In a drone's arm hinge this ring turns with the arm's sleeve and slides up to 1.1 mm along a 5.48 mm shaft as it climbs a fixed cam of 52 HRC stainless steel. Heights count from the cam's track, 8.1 mm across, which has two opposite lobes 1.3 high (24° tips, 26° flanks, edges rounded 1 mm) and, outside radius 4.25, stops 1.5 high; at rest, but for its play on the ribs, the ring sits 0.25 up, and a spring 8.3 mm outside and 5.9 inside bears on it at 2.35 with 40 N, rising to 57. The sleeve's 10.2 mm bore has two opposite ribs, square to the lobes at rest within 5°, 20° wide and reaching in to radius 4.35, which must be engaged before the spring is squeezed, though the free spring reaches 1.75 mm past the shorter rib toward the cam; torque is 0.22 N m, and 500,000 are needed a year.

The ring needs valleys on one face and a sliding drive on the other, so it is metal injection moulded in 420 stainless and left unground. It is hardened to 48 HRC, because a hardness different from the cam's resists galling.

The valleys have the lobes' own shape, so they bear on the faces of the flanks instead of on an edge. With a body 2.1 mm thick, 0.8 mm remains above them.

Two forks straddle the ribs. Their slots are 22° wide on 20° ribs, which gives 1° of play each way for free sliding. The forks begin 1.5 mm up the ring, so without play they would pass 0.25 mm over the cam's stops. At rest the spring turns the ring through its 1° of play, down the flanks, which lowers it by 0.05 mm and leaves 0.2 mm. The forks reach 2.1 mm past the spring's seat and so find the shorter rib by 0.35 mm while the spring is still free.

The 5.8 mm bore clears the shaft by 0.16 mm all round: the ribs turn the ring, not the shaft.

CAD program (FreeCAD, mm):

```python
"""Follower. Z = 0 is the ring's face toward the cam, which rides above the cam's track."""

import math

import FreeCAD as App
import Part
from FreeCAD import Vector

GAP = 0.2
LEAD_IN_W = 0.15
FLANGE_D = 20
BEARING_D = 5.5
PEAKS, PEAK_H, PEAK_R = 2, 1.3, 1
PEAK_TIP, RAMP = 24, 26  # degrees of a peak's tip and of each flank
CAM_T = 1.3
TRACK_D = 8.1
STOP_H = 1.5
FOLLOWER_H, FOLLOWER_BORE = 2.1, 5.8
FORK_W, FORK_H, FORK_R, FORK_ANGLE, FORK_PLAY = 4, 4.2, 0.2, 22, 0.2
SPRING_D = 8.3
SLEEVE_D = 11.2
SLEEVE_BORE = 10.2
RIBS = (-90, 90)
RIB_D = SPRING_D + 2 * GAP


def sector(d, angle, middle=0, bore=0, z=0):
    def at(diameter, degrees):
        a = math.radians(degrees)
        return Vector(diameter / 2 * math.cos(a), diameter / 2 * math.sin(a), z)

    start, end = middle - angle / 2, middle + angle / 2
    outline = [
        Part.LineSegment(at(bore, start), at(d, start)),
        Part.Arc(at(d, start), at(d, middle), at(d, end)),
        Part.LineSegment(at(d, end), at(bore, end)),
    ]
    if bore:
        outline.append(Part.Arc(at(bore, end), at(bore, middle), at(bore, start)))
    return Part.Wire([curve.toShape() for curve in outline])


def prism(wire, height):
    return Part.Face(wire).extrude(Vector(0, 0, height))


def is_level(edge):
    return abs(edge.Vertexes[0].Z - edge.Vertexes[-1].Z) < 1e-6


def peak():
    """A wedge with helical flanks, on a foot: a peak of the cam, a valley of the follower."""
    base = sector(SLEEVE_BORE, PEAK_TIP + 2 * RAMP, bore=BEARING_D)
    tip = sector(SLEEVE_BORE, PEAK_TIP, bore=BEARING_D, z=PEAK_H)
    wedge = Part.makeLoft([base, tip], True, True)
    foot = prism(sector(FLANGE_D, PEAK_TIP + 4 * RAMP), -CAM_T)
    body = wedge.fuse(foot)
    edges = [
        e
        for e in body.Edges
        if isinstance(e.Curve, Part.Line) and is_level(e) and e.Length < SLEEVE_BORE / 2
    ]
    return body.makeFillet(PEAK_R, edges)


# Two forks pass over the stops, and are long enough to find the ribs before the spring is squeezed
forks = Part.makeCylinder(
    (SLEEVE_BORE - FORK_PLAY) / 2, FORK_H - STOP_H, Vector(0, 0, STOP_H)
).common(
    Part.makeBox(
        FORK_W, 2 * SLEEVE_BORE, 2 * FORK_H, Vector(-FORK_W / 2, -SLEEVE_BORE, 0)
    )
)
for rib in RIBS:
    forks = forks.cut(
        prism(sector(SLEEVE_D, FORK_ANGLE, rib, RIB_D - FORK_PLAY), 2 * FORK_H)
    )
corners = [
    e
    for e in forks.Edges
    if not is_level(e) and math.hypot(e.Vertexes[0].X, e.Vertexes[0].Y) > RIB_D / 2
]
forks = forks.makeFillet(FORK_R, corners)
forks = forks.cut(
    Part.makeCylinder(RIB_D / 2, FORK_H - FOLLOWER_H, Vector(0, 0, FOLLOWER_H))
)
top_edges = [e for e in forks.Edges if all(v.Z > FORK_H - 1e-6 for v in e.Vertexes)]
forks = forks.makeChamfer(LEAD_IN_W, top_edges)

follower = (
    Part.makeCylinder(TRACK_D / 2, FOLLOWER_H)
    .fuse(forks)
    .cut(Part.makeCylinder(FOLLOWER_BORE / 2, FORK_H))
)
valley = peak()
for i in range(PEAKS):
    follower = follower.cut(
        valley.rotated(Vector(0, 0, 0), Vector(0, 0, 1), i * 360 / PEAKS)
    )

result = follower.removeSplitter()
Part.show(result)
```
